- Carries a belt pulley on a gearbox shaft and guides its sliding half. Heights are from the shaft's shoulder.
- Shaft: 22 mm journal to 14 mm; DIN 5480 spline 20 × 1 × 30 × 18 from 88 mm; nut seat at 119.5 mm.
- Fixed aluminium cone: 60 mm bore from 108.7 mm. Its conical seat rises from 112.8 mm at radius 30 to 115.3 mm at radius 46, with a 1.4 mm chamfer at the bore. Six 5.2 mm rivet holes on a 75 mm circle.
- Sliding sleeve: 40 mm bushes and lip seals, 22 mm travel. It stops at 108.5 mm on a face of radius 24 to 29.5 mm. Two M6 screws from the cover side must push that face.
- Four 6.97 mm pins at 60 mm, 90° apart, each loaded with 680 N at radius 22.6.
- Spring plate: 35.3 mm hole, seated at 10 mm, held by an M35 × 1.5 nut.
- 100 N m; 2,500 N on half the cone, up to radius 100.
- 20,000 a year.

Sliding bushes and seals ask for a hard, smooth post, and the cone for a wide flange. Turned from 92 mm bar, the hub would start at 6.2 kg and end at 1.1 kg, so I forge it in C45. The post is induction hardened and ground to 39.96 mm, with a relief groove at its upper end.

The flange fills the conical seat: 3 mm at its edge and 5.5 mm at the register, where the tipping load bends it most, with a 1.5 mm root radius.

The bore is open from end to end for the spline broach, and 20.5 mm wide below the teeth. That leaves nearly 10 mm of wall to hold the pins. Their reamed 7 mm holes are countersunk to 8 mm so that seal lips pass unhurt at assembly.

The M6 holes stand at radius 25.5, over the sleeve's end face, and leave 1.5 mm of steel to the register.

CAD program (FreeCAD, mm):

```python
"""Hub."""

import FreeCAD as App
import Part
from FreeCAD import Vector
from math import acos, cos, degrees, radians, sin, tan

WALL = 5.2
EDGE = 0.4
REGISTER_D, REGISTER_PLAY, ROOT_ROUND = 60, 0.04, 0.5  # centres the fixed cone, 1.5 rivet diameters inside the rivets
TAPER_H = 2.5
TAPER_ROUND = 1.5
LIFT = 1.4
POINT = 0.3  # height of a 118 degree drill point, in diameters
RIVET_HOLE_D = 5.2
FIXED_RIVETS = 6
FIXED_RIVET_R = 37.5
MID_Z, LAND_GAP = 108.5, 0.2  # the groove's middle, where the sleeve stops on the hub
FLANGE_D, FLANGE_T = 92, 3
FLANGE_Z = MID_Z + LAND_GAP + WALL + LIFT
STEP_D, NOSE_D, STEP_H = 63.5, 34, 0.6
TOP_Z = FLANGE_Z + FLANGE_T + 2 * STEP_H
JACK_D, JACK_R = 6, 25.5  # tapped M6 for the screws that spread the sheaves
SPLINE_TEETH, SPLINE_MODULE, SPLINE_ANGLE = 18, 1, 30  # DIN 5480 N20 x 1 x 30 x 18
SPLINE_MINOR_D, SPLINE_MAJOR_D, SPLINE_SPACE, MOUTH_D = 18, 20.2, 2.09, 21.8
SPLINE_Z, BORE_D, PILOT_D, PILOT_L = 88, 20.5, 22, 14  # the shaft's 22 mm journal steadies the post
GUIDE_D, GUIDE_PLAY = 40, 0.04  # the post is ground to 40 f7 for ISO 3547 bushes
POST_D = GUIDE_D - GUIDE_PLAY
SHOULDER_Z, SHOULDER_ROUND, LEAD_L, LEAD_H = 10, 0.2, 1.8, 0.6  # seat of the spring plate, lead-in for seals and bushes
RELIEF_L, RELIEF_H = 1.8, 0.3  # grinding relief
THREAD_D = 35
THREAD_LEAD = 1
PINS = 4
PIN_Z = 60
PIN_HOLE_D, PIN_MOUTH_D = 7, 8  # reamed through the wall and plugged by the pin; countersunk so that a seal's lip passes unhurt


def spline_flank():
    """Three points on one involute flank of a spline space, as (radius, degrees from its middle)."""
    pitch_r, pressure = SPLINE_TEETH * SPLINE_MODULE / 2, radians(SPLINE_ANGLE)
    flank = []
    for d in (SPLINE_MINOR_D, (SPLINE_MINOR_D + SPLINE_MAJOR_D) / 2, SPLINE_MAJOR_D):
        roll = acos(2 * pitch_r * cos(pressure) / d)
        flank.append((d / 2, degrees(SPLINE_SPACE / 2 / pitch_r + tan(pressure) - pressure - tan(roll) + roll)))
    return flank


post, register, flange, top = POST_D / 2, (REGISTER_D - REGISTER_PLAY) / 2, FLANGE_D / 2, FLANGE_Z + FLANGE_T
minor, mouth, thread = SPLINE_MINOR_D / 2, MOUTH_D / 2, THREAD_D / 2
shoulder, root = (thread, SHOULDER_Z), (register, FLANGE_Z - TAPER_H)

section = [
    (PILOT_D / 2, 0), (thread - THREAD_LEAD, 0), (thread, THREAD_LEAD), shoulder,
    (post - LEAD_H, SHOULDER_Z), (post, SHOULDER_Z + LEAD_L), (post, MID_Z - RELIEF_L),
    (post - RELIEF_H, MID_Z - RELIEF_L / 2), (post - RELIEF_H, MID_Z), (register, MID_Z), root,
    (flange, FLANGE_Z), (flange, top), (STEP_D / 2, top), (STEP_D / 2, top + STEP_H), (NOSE_D / 2, top + STEP_H),
    (NOSE_D / 2, TOP_Z), (mouth, TOP_Z), (minor, TOP_Z - mouth + minor),
    (minor, SPLINE_Z + (BORE_D - SPLINE_MINOR_D) * POINT), (BORE_D / 2, SPLINE_Z),
    (BORE_D / 2, PILOT_L + (PILOT_D - BORE_D) / 2), (PILOT_D / 2, PILOT_L),
]
rounds = {
    root: TAPER_ROUND,
    shoulder: SHOULDER_ROUND,
    (post - RELIEF_H, MID_Z): ROOT_ROUND,
    (STEP_D / 2, top): ROOT_ROUND,
}
chamfers = ((PILOT_D / 2, 0), (register, MID_Z), (flange, top))

corners = []
for i, (r, z) in enumerate(section):
    corner = Vector(r, 0, z)
    before, after = section[i - 1], section[(i + 1) % len(section)]
    back = (Vector(before[0], 0, before[1]) - corner).normalize()
    ahead = (Vector(after[0], 0, after[1]) - corner).normalize()
    if (r, z) in rounds:
        size, half = rounds[(r, z)], back.getAngle(ahead) / 2
        trim = size / tan(half)
        middle = corner + (back + ahead).normalize() * (size / sin(half) - size)
        corners.append([corner + back * trim, middle, corner + ahead * trim])
    elif (r, z) in chamfers:
        corners.append([corner + back * EDGE, corner + ahead * EDGE])
    else:
        corners.append([corner])

edges = []
for points, following in zip(corners, corners[1:] + corners[:1]):
    if len(points) == 3:
        edges.append(Part.Arc(*points).toShape())
    elif len(points) == 2:
        edges.append(Part.LineSegment(*points).toShape())
    edges.append(Part.LineSegment(points[-1], following[0]).toShape())

hub = Part.Face(Part.Wire(edges)).revolve(Vector(0, 0, 0), Vector(0, 0, 1), 360)

left, right = (
    [Vector(r * cos(radians(a)), side * r * sin(radians(a)), SPLINE_Z) for r, a in spline_flank()] for side in (1, -1)
)
inner = Vector(minor - 1, 0, SPLINE_Z)
tooth_outline = Part.Wire([
    Part.Arc(left[0], left[1], left[2]).toShape(),
    Part.LineSegment(left[2], right[2]).toShape(),
    Part.Arc(right[2], right[1], right[0]).toShape(),
    Part.LineSegment(right[0], inner).toShape(),
    Part.LineSegment(inner, left[0]).toShape(),
])
tooth_space = Part.Face(tooth_outline).extrude(Vector(0, 0, TOP_Z - SPLINE_Z))
for i in range(SPLINE_TEETH):
    hub = hub.cut(tooth_space.rotated(Vector(0, 0, 0), Vector(0, 0, 1), i * 360 / SPLINE_TEETH))

for i in range(FIXED_RIVETS):
    a = radians(i * 360 / FIXED_RIVETS)
    hub = hub.cut(
        Part.makeCylinder(RIVET_HOLE_D / 2, TOP_Z, Vector(FIXED_RIVET_R * cos(a), FIXED_RIVET_R * sin(a), 0))
    )
for y in (JACK_R, -JACK_R):
    hub = hub.cut(Part.makeCylinder(JACK_D / 2, TOP_Z - MID_Z, Vector(0, y, MID_Z)))

for i in range(PINS):
    a = radians(i * 360 / PINS)
    outward, centre = Vector(cos(a), sin(a), 0), Vector(0, 0, PIN_Z)
    hole = Part.makeCylinder(PIN_HOLE_D / 2, flange, centre, outward)
    # 90 degree countersink, PIN_MOUTH_D wide at the post's surface
    countersink = Part.makeCone(0, PIN_MOUTH_D, PIN_MOUTH_D, centre + outward * (post - PIN_MOUTH_D / 2), outward)
    hub = hub.cut(hole).cut(countersink)

result = hub.removeSplitter()
Part.show(result)
```
